Between a robot's fixed pedestal and the gearhead that turns its arm lies this part, which passes on 9 kN m of tilting moment and 6 kN m of torque. All positions are from the waist axis. Below is a ring, 650 mm outside and 470 inside, with eight M20 threads on a 550 mm circle from 124.5°. Above is a centring seat, 290 mm across, whose eight M16 screws come up from below on a 200 mm circle from 0°. A 70 mm cable tube passes the centre, and a 45 mm stop post is welded in at radius 250 mm, 147°. An earthing stud M6 needs a thread at 102° on the rim. The yearly need is 60, for dusty halls.

The tilting moment sets the thickness. The worst M20 screw pulls 4 × 9 / (8 × 0.55) = 8.2 kN, 130 mm outside the edge of the seat, which its own screws hold tight to the plate. Each M20 screw has about 114 mm of that edge, so a 25 mm plate bends at roughly 90 MPa, which S235 carries.

The disc is laser-cut at 650 mm, flush with the ring below. Its screw holes are 22 and 17.5 mm. The centre hole is 70.4 mm and the post's 45.4 mm, which gives 0.2 mm all round for welding. The post's hole goes right through, so the post bears on the plate's full thickness under a sideways blow. It lies midway between two M20 screws, clear of their heads. The M6 earth thread enters the rim at mid-thickness, 13 mm deep.

The part in build123d (millimetres):

```python
"""Base plate."""

import math
from build123d import *

X = Vector(1, 0, 0)
Z = Vector(0, 0, 1)
CUT = Mode.SUBTRACT
PITCH = {4: 0.7, 5: 0.8, 6: 1, 8: 1.25, 10: 1.5, 12: 1.75, 16: 2, 20: 2.5}
TAP_DRILL = {4: 3.3, 5: 4.2, 6: 5, 8: 6.8, 10: 8.5, 12: 10.2, 16: 14, 20: 17.5}
CLEAR = {4: 4.5, 5: 5.5, 6: 6.6, 8: 9, 10: 11, 12: 13.5, 16: 17.5, 20: 22}
CENTRE = [(0, 0)]


def polar(radius, degrees):
    return radius * math.cos(math.radians(degrees)), radius * math.sin(math.radians(degrees))


def circle_of(diameter, count, start=0):
    return [polar(diameter / 2, start + k * 360 / count) for k in range(count)]


FLANGE_D, FLANGE_T = 650, 25
RIM_EARTHS = (78, 102)
TUBE_D = 70
STOP_RADIUS = 250
STOP_ANGLE = 147
STOP_D = 45
BASE_BOLTS = circle_of(550, 8, STOP_ANGLE - 22.5)
RV_SHAFT_BOLTS = circle_of(200, 8)


def outline(corners):
    """A polygon; a corner (x, y, r) is rounded."""
    with BuildSketch() as s:
        with BuildLine():
            Polyline(*[c[:2] for c in corners], close=True)
        make_face()
        for x, y, r in (c for c in corners if len(c) > 2):
            fillet(s.vertices().sort_by_distance((x, y, 0))[0], r)
    face = s.sketch.face()
    return face if face.normal_at().Z > 0 else -face


def half_section(corners):
    """Corners (radius, z) of a turned piece, ready to revolve about z."""
    return Plane.XZ * outline(corners)


def facing(origin, normal, x_dir=X):
    return Plane(origin, x_dir=x_dir, z_dir=normal)


def pierce(points, diameter):
    """Round holes in the sketch that is being drawn."""
    with Locations(*points):
        Circle(diameter / 2, mode=CUT)


def sink(face, points, section):
    """Takes a turned tool (radius, depth) out of the part at points of a face."""
    tool = Solid.revolve(half_section([(0, 0), *[(r, -depth) for r, depth in section]]), 360, Axis.Z)
    with Locations(*[face.location * Pos(*p) for p in points]):
        add(tool, mode=CUT)


def tap(face, points, m, depth, drilled=0):
    """Blind tapped holes, drilled at least three pitches deeper than the thread."""
    r, floor = TAP_DRILL[m] / 2, max(drilled, depth + 3 * PITCH[m])
    sink(face, points, [(m / 2, 0), (m / 2, depth), (r, depth), (r, floor), (0, floor + 0.6 * r)])


def radial(radius, degrees, z):
    return facing((*polar(radius, degrees), z), (*polar(1, degrees), 0), Z)


with BuildPart() as p:
    with BuildSketch():
        Circle(FLANGE_D / 2)
        Circle(TUBE_D / 2 + 0.2, mode=CUT)
        pierce(BASE_BOLTS, CLEAR[20])
        pierce(RV_SHAFT_BOLTS, CLEAR[16])
        pierce([polar(STOP_RADIUS, STOP_ANGLE)], STOP_D + 0.4)
    extrude(amount=FLANGE_T)
    tap(radial(FLANGE_D / 2, RIM_EARTHS[1], FLANGE_T / 2), CENTRE, 6, 13)

result = p.part
```
